- Right wall of a fixed frame, from which a 45 kg breaker is drawn 220 mm forward on a rail.
- Datum: frame's middle (x), front edge (y, rearward), mounting surface (z); mm.
- Rail: x 151.8–155.8, z 117.5–228.7; guide it below, above and outside.
- Wheel studs, 7 shank, at (y, z): (22, 107) carries 540 N down, (110, 239.8) 320 N up.
- Rail stop: M5, (65, 145).
- Racking cam: 5 mm rivets (160, 78), (170, 67), (208, 72), (218, 61); 1.5 kN along y.
- Rear wall, ending at x 157.5: tabs 4.2 high, z 65 and 373, to y 348; screws y 337, z 30, 347, 392.
- Floor: M6, x 142, y 5, 160, 305. Base: M10, x 120, y 30 and 300.
- Cross member: M5, x 140, z 476, on y 118.
- Terminal carrier: (67, 441), (67, 425). Earth: M12. Earth leaf, which wipes the breaker: 4 mm rivets, (132, 363.5) and (132, 372.5).
- Sheet this large gets no press tool. 3,000 a year.

With no press tool allowed, a turret punch makes this plate from 2.5 mm galvanised sheet with small tools, and a brake bends its foot and ear.

- **Rail guides** are struck out of the plate itself, so there is nothing to weld or line up. Five ledges, 38 mm long, lie under the rail, and five hooks, 34.5 mm wide, reach over its top edge. Embossed pads 1.5 mm high leave 0.2 mm beside it, so it rubs on them and not on the lanced edges. The ledges bend at 1 mm inside, so 3.5 mm outside; 2.5 mm sheet can't give a sharper outer corner, such as 0.5 mm, round that inner radius. The ledge is flat from x 156.5 inward, so it bears the rail's whole edge, which ends at x 155.8.
- **Thickness:** the lower wheel's 540 N on a 7 × 2.5 mm hole is 31 MPa. The cam's 1.5 kN on four 5 mm rivets is 30 MPa. Both are low for this steel.
- **Foot:** it turns inward to x 131, and two tabs reach on to x 106. So the M10 bolts clamp the plate itself.
- **Ear:** it rises to z 488 and turns inward behind the cross member.

Slots take the rear wall's tabs. Two 13 mm holes are for earth bolts, and several windows pierce the rest.

The model, in FreeCAD:

```python
"""Right side plate."""

import math
import FreeCAD as App
import Part
from FreeCAD import Vector


def spot(centre, radius, angle):
    """The point at that radius and angle from the centre."""
    return centre[0] + radius * math.cos(math.radians(angle)), centre[1] + radius * math.sin(math.radians(angle))


def heading(start, end):
    return math.degrees(math.atan2(end[1] - start[1], end[0] - start[0]))


SIDES = (1, -1)
FRAME_X, FRAME_T, FRAME_REAR = 160, 2.5, 355
WALL_X = FRAME_X - FRAME_T
FRAME_FRONT_Z, FRAME_EAR_Z, FRAME_REAR_Z = 458, 488, 423
FOOT_X, FOOT_Y = 131, (-8, 322)
FOOT_STUD_X, FOOT_STUD_Y = 142, (5, 160, 305)
BASE_HOLES = [(x, y) for x in (-120, 120) for y in (30, 300)]  # M10 into the switchboard
BASE_TAB = 28  # the feet reach under each of them
LANCE_L, LANCE_PITCH = 38, 56
HOOK_Y = [26 + k * LANCE_PITCH for k in range(5)]
LEDGE_Y = [52 + k * LANCE_PITCH for k in range(5)]
HOOK_ROOT, HOOK_L, HOOK_W, HOOK_STEP, LEDGE_L = 239.5, 23, 34.5, 8.5, 9.25
GLIDE_Z, GLIDE_TOP, GLIDE_H = 134, (25, 3, 1), 1.5  # the embossed pads: length, width and corner of the top
MEMBER_Y = 118
MEMBER_SCREW = (140, 476)
CAM_PLATE_RIVETS = [(160, 78), (170, 67), (208, 72), (218, 61)]
EARTH_AT = (132, 368)
EARTH_RIVETS = [spot(EARTH_AT, s * 4.5, 90) for s in SIDES]
REAR_WALL_SCREWS = [(337, 30), (337, 347), (337, 392)]
REAR_WALL_TABS = (65, 373)
RAIL_Z = (117.5, 228.7)
RAIL_PLAY = 0.6  # under the upper wheel: ledge, stud and rail stray 0.45 together
LEDGE_ROOT = RAIL_Z[0] - FRAME_T / 2
GUIDE_NUT = (65, 145)
WHEEL_D = 21
RAIL_WHEELS = [(22, RAIL_Z[0] - WHEEL_D / 2), (110, RAIL_Z[1] + WHEEL_D / 2 + RAIL_PLAY)]  # under the rail and over it: they carry the overhanging breaker
WHEEL_SHANK = 7
END_CAP_SCREW = (67, 441)
END_CAP_PEG = spot(END_CAP_SCREW, 16, -90)
END_CAP_PEG_D = 3

# each axis with the turn that brings a profile from XY square to it
AXES = {
    "x": (Vector(1, 0, 0), App.Rotation(Vector(1, 1, 1), 120)),
    "y": (Vector(0, 1, 0), App.Rotation(Vector(1, 0, 0), 90)),
    "z": (Vector(0, 0, 1), App.Rotation()),
}


def outline(*corners):
    """A polygon; a corner's third number is its radius."""
    points = [Vector(c[0], c[1], 0) for c in corners]
    turns = []
    for corner, before, point, after in zip(corners, points[-1:] + points[:-1], points, points[1:] + points[:1]):
        radius = corner[2] if len(corner) > 2 else 0
        if radius:
            back, ahead = (before - point).normalize(), (after - point).normalize()
            half = back.getAngle(ahead) / 2
            inward = (back + ahead).normalize()
            reach = radius / math.tan(half)
            turns.append((point + back * reach, point + inward * (radius / math.sin(half) - radius), point + ahead * reach))
        else:
            turns.append((point,))
    edges = []
    for turn, following in zip(turns, turns[1:] + turns[:1]):
        if len(turn) == 3:
            edges.append(Part.Arc(*turn).toShape())
        edges.append(Part.LineSegment(turn[-1], following[0]).toShape())
    return Part.Face(Part.Wire(edges))


def rect(u0, u1, v0, v1, r=0):
    return outline((u0, v0, r), (u1, v0, r), (u1, v1, r), (u0, v1, r))


def rects(width, height, *centres, r=0):
    return [rect(u - width / 2, u + width / 2, v - height / 2, v + height / 2, r) for u, v in centres]


def discs(diameter, *centres):
    return [Part.Face(Part.Wire(Part.Circle(Vector(u, v, 0), Vector(0, 0, 1), diameter / 2).toShape())) for u, v in centres]


def slot(a, b, width):
    way = heading(a, b)
    far = [Vector(*spot(b, width / 2, way + k), 0) for k in (-90, 0, 90)]
    near = [Vector(*spot(a, width / 2, way + k), 0) for k in (90, 180, 270)]
    curves = [Part.Arc(*far), Part.LineSegment(far[2], near[0]), Part.Arc(*near), Part.LineSegment(near[2], far[0])]
    return Part.Face(Part.Wire([curve.toShape() for curve in curves]))


def bent(thickness, radius, *path):
    """The section of a sheet along its middle line, with that inside radius in each bend."""
    ways = [heading(a, b) for a, b in zip(path, path[1:])]
    edges = {1: [], -1: []}
    for point, before, after in zip(path, ways[:1] + ways, ways + ways[-1:]):
        turn = (after - before + 180) % 360 - 180
        for side in SIDES:
            corner = spot(point, thickness / 2 / math.cos(math.radians(turn / 2)), before + turn / 2 + 90 * side)
            edges[side].append((*corner, radius + thickness * (turn * side < 0)) if abs(turn) > 0.01 else corner)
    return outline(*edges[1], *edges[-1][::-1])


def placed(axis, at, face):
    """The face square to the axis, at that distance along it."""
    along, turn = AXES[axis]
    return face.transformed(App.Placement(along * at, turn).toMatrix())


def prism(axis, start, end, *faces):
    """The faces extruded along x (drawn in y, z), y (x, z) or z (x, y)."""
    return [placed(axis, start, face).extrude(AXES[axis][0] * (end - start)) for face in faces]


def glides(start):
    """The pads from x = start, shrinking at 45 degrees toward their tops."""
    (length, width, corner), run = GLIDE_TOP, 2 * GLIDE_H
    centres = [(y, GLIDE_Z) for y in LEDGE_Y]
    feet = rects(length + run, width + run, *centres, r=corner + GLIDE_H)
    tops = rects(length, width, *centres, r=corner)
    return [
        Part.makeLoft([placed("x", start, foot).OuterWire, placed("x", start - GLIDE_H, top).OuterWire], True, True)
        for foot, top in zip(feet, tops)
    ]


def pierced_side_plate():
    """The right side plate before its lances and pads are struck."""
    middle = FRAME_X - FRAME_T / 2
    front = [(0, FRAME_FRONT_Z, 8), (0, 205), (30, 205, 2), (30, 169, 2), (0, 169), (0, 153), (16, 153, 2), (16, 110, 2), (0, 110), (0, 99), (-8, 97, 2), (-8, 67, 2), (11, 65, 2), (11, 30, 2), (FOOT_Y[0], 22, 4)]
    rear = [(FRAME_REAR, 9, 3), (FRAME_REAR, 130), (362, 133), (362, 314), (FRAME_REAR, 317), (FRAME_REAR, FRAME_REAR_Z, 3)]
    ear = [(182, FRAME_REAR_Z, 4), (150, FRAME_EAR_Z, 6), (MEMBER_Y + 2 * FRAME_T, FRAME_EAR_Z), (MEMBER_Y + 2 * FRAME_T, FRAME_FRONT_Z)]
    wall = prism("x", WALL_X, FRAME_X, outline(*front, (FOOT_Y[0], 2 * FRAME_T), (FOOT_Y[1], 2 * FRAME_T), (FOOT_Y[1], 9), *rear, *ear))[0]
    foot = prism("y", *FOOT_Y, bent(FRAME_T, FRAME_T, (FOOT_X, FRAME_T / 2), (middle, FRAME_T / 2), (middle, 8)))
    flange = prism("z", 465, FRAME_EAR_Z, bent(FRAME_T, FRAME_T, (FOOT_X, MEMBER_Y + FRAME_T / 2), (middle, MEMBER_Y + FRAME_T / 2), (middle, MEMBER_Y + 8)))
    plate = wall.multiFuse(foot + flange).removeSplitter()

    windows = [rect(*w, 1.5) for w in ((135, 253, 267, 312), (57, 137, 164, 199), (216, 296, 164, 199), (47, 69, 280, 308), (117, 123, 283, 307), (13, 29, 436, 451), (7, 19, 389, 410), (32, 56, 142, 154))]
    slots = [slot((24, 71), (32, 71), 9), slot((52, 65), (72, 65), 11), *rects(40, 4.4, *[(328, z) for z in REAR_WALL_TABS])]
    holes = discs(26, (37, 369), (285, 83)) + discs(20, (101, 271)) + discs(13, (298, 360), (258, 47)) + discs(9, (105, 90), (75, 15))  # slings; earth bolts M12
    small = discs(5.2, (36, 295), (92, 300), (36, 275), (191, 252), (52, 246), (215, 376), (41, 182), (75, 101), (4, 89), GUIDE_NUT, *CAM_PLATE_RIVETS, *REAR_WALL_SCREWS)
    small += discs(4.1, *EARTH_RIVETS) + discs(3.4, END_CAP_SCREW) + discs(END_CAP_PEG_D + 0.1, END_CAP_PEG)
    plate = plate.cut(prism("x", WALL_X, FRAME_X, *windows, *slots, *holes, *small, *discs(WHEEL_SHANK, *RAIL_WHEELS)))

    bolts = [hole for hole in BASE_HOLES if hole[0] > 0]
    tabs = [rect(x - BASE_TAB / 2, FOOT_STUD_X, y - BASE_TAB / 2, y + BASE_TAB / 2, 5) for x, y in bolts]
    plate = plate.multiFuse(prism("z", 0, FRAME_T, *tabs)).removeSplitter()
    plate = plate.cut(prism("z", 0, FRAME_T, *discs(6, *[(FOOT_STUD_X, y) for y in FOOT_STUD_Y]), *discs(11, *bolts)))
    return plate.cut(prism("y", MEMBER_Y, MEMBER_Y + FRAME_T, *discs(5, MEMBER_SCREW)))


def make_right_side_plate():
    middle, slope = FRAME_X - FRAME_T / 2, HOOK_STEP * math.sqrt(2)
    hook = bent(FRAME_T, 1, (middle, HOOK_ROOT + 3), (middle, HOOK_ROOT), (middle - HOOK_STEP, HOOK_ROOT - HOOK_STEP), (middle - HOOK_STEP, HOOK_ROOT - HOOK_STEP - HOOK_L + slope))  # over the rail's top edge
    ledge = outline((FRAME_X, RAIL_Z[0] - 5), (FRAME_X, RAIL_Z[0], 1 + FRAME_T), (middle - LEDGE_L, RAIL_Z[0]), (middle - LEDGE_L, RAIL_Z[0] - FRAME_T), (WALL_X, RAIL_Z[0] - FRAME_T, 1), (WALL_X, RAIL_Z[0] - 5))  # under it
    plate = pierced_side_plate()
    for section, places, length, window in ((hook, HOOK_Y, HOOK_W, (HOOK_ROOT - HOOK_L, HOOK_ROOT + 1)), (ledge, LEDGE_Y, LANCE_L, (LEDGE_ROOT - 2.25, LEDGE_ROOT + LEDGE_L))):
        plate = plate.cut(prism("x", WALL_X, FRAME_X, *[rect(y - length / 2, y + length / 2, *window) for y in places]))
        tabs = [tab for y in places for tab in prism("y", y - length / 2, y + length / 2, section)]
        plate = plate.multiFuse(tabs).removeSplitter()
    plate = plate.multiFuse(glides(WALL_X)).removeSplitter()
    return plate.cut(glides(FRAME_X))


result = make_right_side_plate()
Part.show(result)
```
